Two 25 litre waste bins stand under the right end of a dispensing table and need something to stand on. Take the table's front right corner as the datum, measuring to the left and to the rear. Level rails 45 mm wide run along the front (45 to 90 mm back), the rear (720 to 765 mm back) and the right side (0 to 45 mm left). The two right legs fill the corners where these rails meet, up to 90 mm left. The bins' feet are about 250 x 270 mm, one behind the other, and reach 326 mm to the left. Full, they weigh about 52 kg together. Resin and solvent may drip, and the surface has to come out for cleaning without tools. The run is 20 a year.

A loose board that lies on the three rails needs no fixings and lifts out by hand. I use 10 mm plywood, routed to shape and varnished against drips.

It measures 375 x 700 mm. That gives 35 mm of bearing on the front and rear rails and 20 mm on the side rail, and the board reaches about 74 mm past the bins on the open side. The two right corners are notched round the legs with 3 mm of play. The notches also keep the board from sliding forward or back. All corners have a 7 mm radius.

With 510 N spread over the 630 mm between the front and rear rails, bending is about 6 MPa, even if the side rail carried nothing. On the same assumption the board would sag by some 7 mm. Bins can stand that, so a thicker board isn't needed.

CAD program (CadQuery, mm):

```python
"""Shelf. The origin is the table's front left corner, 1280 mm left of the brief's datum: x runs to the right, y to the rear, and z = 0 is the underside, on the rails."""

import cadquery as cq

CELL = 45
TABLE_L = 1280
TABLE_W = 765
SHELF_X, SHELF_Y, SHELF_T = (880, 1255), (55, 755), 10

notch_x, notch_ys = TABLE_L - 2 * CELL - 3, (2 * CELL + 3, TABLE_W - CELL - 3)
(x0, x1), (y0, y1) = SHELF_X, SHELF_Y

result = (
    cq.Workplane("XY")
    .polyline([
        (x0, y0), (notch_x, y0), (notch_x, notch_ys[0]), (x1, notch_ys[0]),
        (x1, notch_ys[1]), (notch_x, notch_ys[1]), (notch_x, y1), (x0, y1),
    ])
    .close()
    .extrude(SHELF_T)
    .edges("|Z")
    .fillet(7)
)
```
